- What it does: gives a tracked robot's nose-wheel carrier a flat seat on the hull's side. The carrier slides fore and aft to tension the track and is then clamped.
- Hull side: an 8 mm steel plate, the pad's weldable ground.
- Carrier: 12 mm thick, inner face 12 mm out from the hull's side. Three M10 × 25 screws with 2 mm washers clamp it through slots.
- Screw axes, from the lower rear one (x forward, z up): 0, 0; 0, 68; 60, 80.
- Carrier travel: 28 mm back and 15 mm forward.
- A jack screw pushes the carrier's rear edge along a line 18 mm out from the hull's side.
- Load: the track pulls the carrier rearward with up to 7.9 kN, 86 mm out from the hull's side.
- Edge of the hull's side at the front: a line from 45, -87 to 145, 58.
- Mud, water and grit. 200 a year.

The track pulls 68 mm outboard of the jack screw, so 7.9 kN tries to swing the carrier's front away from the hull with 537 N m. The pad has to be long enough to resist that, and its threads strong enough.

I make it 110 mm long and 120 mm high. Levering over the rear edge, the front screw sees about 6 kN. Each M10 has 11 mm of thread in the 12 mm plate, which carries that in plain S235. The thickness also puts the carrier's middle on the jack's line, so the jack pushes it squarely.

The plate is laser-cut, tapped right through and welded to the hull's side. Its lower front corner comes within about a millimetre of the hull's sloping edge; a 12 mm corner radius draws it back and lets the weld run round without a stop. The rear screws stand 20 mm from the rear edge.

CAD program (OpenSCAD, mm):

```openscad
// Tensioner pad, seen from the side: x forward, y up (the brief's z), z through the thickness.
//
// The lower rear screw, 0, 0 in the brief, is at 325, 232 here.

$fn = 96;

pad_at = [360, 272];
carrier_t = 12;
carrier_screws = [[325, 232], [325, 300], [385, 312]];
pad_size = [110, 120];
corner_r = 12;
screw_d = 10;
eps = 0.01;

// Round holes through the thickness of the pad.
module holes(diameter, points) {
    for (p = points)
        translate([p[0], p[1], -eps])
            cylinder(d = diameter, h = carrier_t + 2 * eps);
}

module tensioner_pad() {
    difference() {
        translate(pad_at)
            linear_extrude(carrier_t)
                offset(r = corner_r)
                    square([pad_size[0] - 2 * corner_r, pad_size[1] - 2 * corner_r], center = true);
        holes(screw_d, carrier_screws);
    }
}

tensioner_pad();
```
